Players up to 430 wide and 350 deep stand on this shelf, in the open bay of a TV console. It has to carry 200 N anywhere, even right on its front edge, without tipping, and may sag 3 mm.

The bay's walls are 464 apart. Depths count from the cabinet's front: the back panel's face is at 442. Four steel angle supports hold the shelf, two on each wall, centred at depths 96 and 410. Their tabs are 12 wide, 1.2 thick and reach 18 from the wall. The rear tabs have a 4 mm hole, 12 from the wall, open from below.

Plugs need about 50 behind the player. The front edge gets 2 mm band. Two go in each cabinet, so 4,000 a year.

A load on the front edge lies ahead of the front supports and tries to lift the rear. From the front tabs' edge at depth 90 to the rear holes at 410 is 320 mm, so 200 N at depth 30 lifts with 200 x 60/320, or 38 N. Two 3.5 x 13 screws, up through the rear tabs, hold that easily. Their 2.5 mm pilots are 13 deep and leave 5 mm under the upper face.

I choose 18 mm faced MDF. Across 464 mm it sags about 0.7 mm under 200 N in the middle when new, which leaves room for creep.

The board is cut 461 wide, with 1.5 mm of play at each wall and at the back. With its band it runs from depth 30 to 440.5, so a 350 mm player leaves 60 mm for plugs. Routing and two drilled holes complete it.

The part in CadQuery (millimetres):

```python
"""Centre shelf."""

import cadquery as cq

DEPTH = 460
BOARD = 18
BAND_T = 2  # oak-print ABS edge band
OPEN_W = 464  # centre bay
BACK_INSET = 18
SHELF_SETBACK, SHELF_PLAY = 30, 1.5
PITCH = 32
TAB_HOLE_X = 12
SHELF_SCREW_L = 13
WOOD_PILOT = 2.5


def pair(span):
    return (-span / 2, span / 2)


BACK_Y = DEPTH - BACK_INSET

bay_width = OPEN_W
front = SHELF_SETBACK + BAND_T
back = BACK_Y - SHELF_PLAY
screw_y = BACK_Y - PITCH

pilots = (
    cq.Workplane("XY")
    .pushPoints([(x, screw_y) for x in pair(bay_width - 2 * TAB_HOLE_X)])
    .circle(WOOD_PILOT / 2)
    .extrude(SHELF_SCREW_L)
)

board = (
    cq.Workplane("XY")
    .center(0, (front + back) / 2)
    .rect(bay_width - 2 * SHELF_PLAY, back - front)
    .extrude(BOARD)
    .cut(pilots)
)

result = board
```
